At a robot's elbow, this part passes up to 204 N m from a reducer to the forearm. All heights are from the reducer's output face, which is 76 mm across with twelve M4 threads on a 57 mm circle; its 35 mm input shaft turns in the middle and stands 1 mm proud. Its fixed case, 90 mm across, ends 3 mm below the face. A lip seal runs on a 108 mm diameter from 0 to 5 mm up, and a 27 mm cable tube is bonded in the centre. The forearm's spigot, 70 mm across and 16 mm long, ends 11 mm up and has six radial M4 threads, 60° apart from 30° on, and a 6 mm pin at 0°, all 19 mm up. Paint mist surrounds it, and 60 a year are needed.

One turned piece of 6061-T6 is clamp plate, seal track and cup at once, so nothing can slip between them.

The underside fits over the reducer's output with a 76.04 mm recess, 2.5 mm deep, which leaves 0.5 mm to the fixed case. A further relief of 2 mm keeps it 1 mm off the turning shaft. Twelve M4 screws pass a 6 mm floor. Tightened to 5 kN each, which takes class 10.9 or better, they hold 12 x 5 x 0.15 x 28.5 = 257 N m by friction, above the peak.

The rim is 108 mm across and reaches from 2.5 mm below the face to 6 mm above, so the seal has a full track. Bare, that track is too soft: 6061-T6 has about 95 HB, and a lip seal needs at least 30 HRC, about 285 HB, or paint dust under the lip soon wears a groove. So the rim is hard-anodised 0.05 mm thick, which gives about 400 HV where 30 HRC equals 300 HV, and then polished to Ra 0.4 µm. Half of the coat grows outward, so the rim is turned to 107.95 mm to end at 108 mm. All other faces are masked to keep their fits: coated, the 76.04 mm recess would shrink to 75.99 mm and no longer go over the reducer's output.

The cup is 70 mm inside with 5 mm walls. The 5 mm between floor and spigot houses the screw heads. Six countersunk holes and the pin's hole share 204 / 0.035 = 5.8 kN, about 0.83 kN each. An M4 screw's head, about 8 mm across, bears by its cone round the 4.5 mm hole, on 6.25 x 1.75 = 11 mm² of the wall, or 76 MPa, well under the metal's yield of 276 MPa. The central bore of 27.04 mm leaves a thin gap for adhesive.

CAD program (FreeCAD, mm):

```python
"""Medium output flange. The reducer's output face lies at z = 21, and z runs from there toward the forearm's spigot."""

import math
import FreeCAD as App
import Part
from FreeCAD import Vector

SLIP, BOND = 0.04, 0.04  # play on diameter: a pilot, a bonded seat
CUP_WALL = 5
SEAM_PIN = 6
GEAR_SCREWS = 12

gear_od, gear_face, gear_bore, gear_shaft = 115, 21, 29, 35
gear_out_d, gear_out_pcd, gear_screw = 76, 57, 4
cup_spigot, cup_length, cup_screw, cup_count = 70, 16, 4, 6
head_room, floor = 5, 6

seal_id = max(gear_od - 7, cup_spigot + 2 * CUP_WALL)
tube_od = gear_bore - 2
socket_z = gear_face + floor + head_room  # where the next spigot ends

X, Y, Z = Vector(1, 0, 0), Vector(0, 1, 0), Vector(0, 0, 1)
CLEARANCE = {4: 4.5}
SUNK_BELOW = 0.4  # a sunk head lies so far under the crown of its tube


def heading(a, b, degrees):
    """The direction a, turned toward b."""
    return a * math.cos(math.radians(degrees)) + b * math.sin(math.radians(degrees))


def hole(at, way, d, depth):
    """A hole from the point at, along way."""
    return Part.makeCylinder(d / 2, depth + 0.51, at - way * 0.5, way)


def sunk_hole(at, way, d, depth, sink):
    """A countersunk hole from the point at, along way; sink: the countersink's diameter."""
    deep = (sink - d) / 2
    cone = Part.makeCone(sink / 2 + 0.5, d / 2, deep + 0.5, at - way * 0.5, way)
    return cone.fuse(Part.makeCylinder(d / 2, depth + 0.01 - deep, at + way * deep, way))


def broken(points):
    """A closed outline whose corners with a third number are chamfered by that much."""
    out = []
    for before, p, after in zip([points[-1], *points], points, [*points[1:], points[0]]):
        if len(p) == 2:
            out.append(p)
            continue
        for q in (before, after):
            share = p[2] / math.dist(p[:2], q[:2])
            out.append((p[0] + (q[0] - p[0]) * share, p[1] + (q[1] - p[1]) * share))
    return out


def lathe(points):
    """Revolves a profile of (radius, z) about z."""
    corners = [Vector(r, 0, z) for r, z in broken(points)]
    section = Part.Face(Part.makePolygon([*corners, corners[0]]))
    return section.revolve(Vector(0, 0, 0), Z, 360)


def socket_holes(z, side=X):
    """Countersunk holes round a cup or tube, and toward side the hole for the seam's pin."""
    r = cup_spigot / 2 + CUP_WALL
    sink = round(2.24 * cup_screw + 2 * SUNK_BELOW, 2)
    ways = [heading(X, Y, (k + 0.5) * 360 / cup_count) for k in range(cup_count)]
    return [*(sunk_hole(Z * z + way * r, -way, CLEARANCE[cup_screw], CUP_WALL + 0.5, sink) for way in ways),
            hole(side * r + Z * z, -side, SEAM_PIN + 0.02, CUP_WALL + 0.5)]


def flange_seat():
    """The back of an output flange, from the cable tube's seat out to the pilot on the gear's output."""
    return [((tube_od + BOND) / 2, gear_face + 2), (gear_shaft / 2 + 1.5, gear_face + 2), (gear_shaft / 2 + 1.5, gear_face),
            ((gear_out_d + SLIP) / 2, gear_face), ((gear_out_d + SLIP) / 2, gear_face - 2.5, 0.5), (seal_id / 2, gear_face - 2.5, 1)]


def flange_profile():
    floor_z, top, r = gear_face + floor, socket_z + cup_length, cup_spigot / 2
    return [*flange_seat(), (seal_id / 2, floor_z), (r + CUP_WALL, floor_z), (r + CUP_WALL, top, 0.4), (r, top, 0.8), (r, floor_z),
            ((tube_od + BOND) / 2, floor_z, 0.4)]


def flange_holes():
    return [hole(heading(X, Y, 360 * k / GEAR_SCREWS) * (gear_out_pcd / 2) + Z * (gear_face + floor), -Z, CLEARANCE[gear_screw], floor)
            for k in range(GEAR_SCREWS)]


def cup_holes():
    return socket_holes(socket_z + cup_length / 2)


# The rim is the seal's track: hard-anodised 0.05 thick and polished, with all other faces masked. Its size here is that over the coat
result = lathe(flange_profile()).cut(flange_holes() + cup_holes())
Part.show(result)
```
